- Lies under a 6 kg battery pack in a robot, so that the pack neither rattles nor rests on screw heads.
- Pack: flat bottom, 160 × 230 mm.
- Tray below: flat floor of 158 × 228 mm inside its bends.
- Datum: tray centre. Four button-head M4 screws stand on the floor at (±55, ±90), with heads 7.6 mm across and 2.2 mm high.
- Constant light pressure for years, with small vibration; warm, dry air.
- 200 a year.

The screw heads set the thickness. They stand 2.2 mm high, so 4 mm of rubber keeps the pack 1.8 mm above them. Holes of 10 mm round each head leave over a millimetre for an inexact hand when the pad is stuck down.

At 150 × 220 mm it keeps 4 mm away from the tray's bends, where it would otherwise ride up. A window of 80 × 140 mm leaves a frame 35 to 40 mm wide, about 215 cm². Under 59 N that is 2.7 kPa, which rubber carries with hardly any squeeze.

EPDM ages slowly in warm air. A flat outline with soft 6 mm corners is one stroke of a steel-rule die, a cheap tool even for 200 pieces.

The part in CadQuery (millimetres):

```python
"""Battery pad."""

import cadquery as cq


def four(x, y, centre=(0, 0)):
    return [(centre[0] + i * x, centre[1] + j * y) for j in (-1, 1) for i in (-1, 1)]


PAD_T = 4
TRAY_HOLES = four(55, 90)
PAD_SIZE = (150, 220)
PAD_WINDOW = (80, 140)
PAD_HOLE = 10
SOFT_R = 6

window = cq.Workplane("XY").rect(*PAD_WINDOW).extrude(PAD_T).edges("|Z").fillet(SOFT_R)

result = (
    cq.Workplane("XY")
    .rect(*PAD_SIZE)
    .extrude(PAD_T)
    .edges("|Z")
    .fillet(SOFT_R)
    .cut(window)
    .pushPoints(TRAY_HOLES)
    .circle(PAD_HOLE / 2)
    .cutThruAll()
)
```
